A stepper motor drives a spindle through a toothed belt. One part has to hold the motor beside the spindle's bearing block. The datum is the spindle axis and the block's rear face.

- Block: 70 mm wide, its top 35 mm above the axis, with four M6 threads on a 50 mm square.
- A 55 mm bearing stands 2 mm out of the block. It must be kept in, with 1 mm of free float, and this part must be centred on the spindle.
- A 35 mm spacer turns on the axis behind the bearing.
- NEMA 23 motor, 56.4 mm square and 1.1 kg, on the block's side of this part: 38.1 mm pilot, M5 threads on a 47.14 mm square.
- The motor's axis is level with the spindle's, 82.7 mm away. It must move 5 mm inward to fit the belt and 2 mm outward to tension it.
- The large pulley starts 15.7 mm behind the block.
- Belt pull up to about 200 N, 25.5 mm from the motor's face.
- Yearly need: 1,000.

All the features lie in one flat plate, so I mill it from 8 mm 6061 bar and anodise it. It measures 150 x 72 mm, which covers the motor even when it is drawn fully out.

A 55.05 mm seat, 3 mm deep, fits over the bearing that stands 2 mm proud. This centres the plate on the spindle and leaves the 1 mm of float. Behind it a 50 mm opening leaves a lip that keeps the bearing in and clears the spacer.

The motor's pilot runs in a slot 38.3 mm wide, which guides it straight while four 5.5 mm slots let its screws travel 7 mm. The block's screws sit in 11 mm counterbores 3.5 mm deep. Their 6 mm heads then end 10.5 mm behind the block, 5.2 mm short of the pulley.

The model, in OpenSCAD:

```openscad
// Motor plate. z = 0 lies on the block's rear face, and Z is the spindle's axis, away from the block; X points to the motor and Y down.

$fn = 96;
eps = 0.01;

EDGE = 0.5;  // usual chamfer and lead-in
BLOCK_W = 70;
BEARING_OD = 55;
// the rear bearing centres the plate, and has room to float in it
BEARING_PROUD = 2;
BEARING_FLOAT = 1;
PLATE_SCREW_PITCH = 50;
PLATE_L = 150;
PLATE_H = 72;
PLATE_T = 8;
PLATE_EDGE = 0.3;
PLATE_OPENING_D = 50;
PLATE_SEAT_D = BEARING_OD + 0.05;
PLATE_SEAT_DEPTH = BEARING_PROUD + BEARING_FLOAT;
PLATE_HOLE_D = 6.6;
PLATE_SINK_D = 11;
PLATE_SINK = 3.5;
// the motor slides in until the belt passes its pulley's flange, and out to tension it
MOTOR_SLOT_W = 5.5;
PILOT_SLOT_W = 38.3;
SLOT_IN = 5;
SLOT_OUT = 2;
BELT_PITCH = 5;
BELT_TEETH = 72;
LARGE_TEETH = 60;
SMALL_TEETH = 10;
BELT_MODULE = BELT_PITCH / PI;
LARGE_R = LARGE_TEETH * BELT_MODULE / 2;
SMALL_R = SMALL_TEETH * BELT_MODULE / 2;
MOTOR_HOLES = 47.14;

// The distance at which the belt is taut.
function centre_distance(distance = LARGE_R * 2, steps = 40) =
    steps == 0 ? distance :
    let (
        slant = asin((LARGE_R - SMALL_R) / distance),
        wrapped = PI * (LARGE_R + SMALL_R) + 2 * slant * PI / 180 * (LARGE_R - SMALL_R)
    )
    centre_distance((BELT_TEETH * BELT_PITCH - wrapped) / (2 * cos(slant)), steps - 1);

CENTRES = centre_distance();
PLATE_SCREWS = [for (u = [-1, 1], v = [-1, 1]) [u, v] * PLATE_SCREW_PITCH / 2];
MOTOR_SCREWS = [for (u = [-1, 1], v = [-1, 1]) [u, v] * MOTOR_HOLES / 2];

slide = SLOT_IN + SLOT_OUT;
middle = CENTRES + (SLOT_OUT - SLOT_IN) / 2;

// A box from the origin, with all its edges chamfered.
module chamfered_box(size, c) {
    hull() {
        translate([0, c, c]) cube(size - [0, 2 * c, 2 * c]);
        translate([c, 0, c]) cube(size - [2 * c, 0, 2 * c]);
        translate([c, c, 0]) cube(size - [2 * c, 2 * c, 0]);
    }
}

module slot(length, width) {
    hull()
        for (x = [-length / 2, length / 2])
            translate([x, 0]) circle(d = width);
}

module bearing_seat() {
    rotate_extrude()
        polygon([
            [0, -eps],
            [PLATE_SEAT_D / 2 + EDGE + eps, -eps],
            [PLATE_SEAT_D / 2, EDGE],
            [PLATE_SEAT_D / 2, PLATE_SEAT_DEPTH],
            [PLATE_OPENING_D / 2, PLATE_SEAT_DEPTH],
            [PLATE_OPENING_D / 2, PLATE_T + eps],
            [0, PLATE_T + eps]
        ]);
}

module screw_hole() {
    translate([0, 0, -eps])
        cylinder(d = PLATE_HOLE_D, h = PLATE_T + 2 * eps);
    translate([0, 0, PLATE_T - PLATE_SINK])
        cylinder(d = PLATE_SINK_D, h = PLATE_SINK + eps);
}

module motor_slots() {
    translate([middle, 0, -eps])
        linear_extrude(PLATE_T + 2 * eps) {
            slot(slide, PILOT_SLOT_W);
            for (p = MOTOR_SCREWS)
                translate(p) slot(slide, MOTOR_SLOT_W);
        }
}

module plate() {
    difference() {
        translate([-BLOCK_W / 2, -BLOCK_W / 2, 0])
            chamfered_box([PLATE_L, PLATE_H, PLATE_T], PLATE_EDGE);
        bearing_seat();
        for (p = PLATE_SCREWS)
            translate(p) screw_hole();
        motor_slots();
    }
}

plate();
```
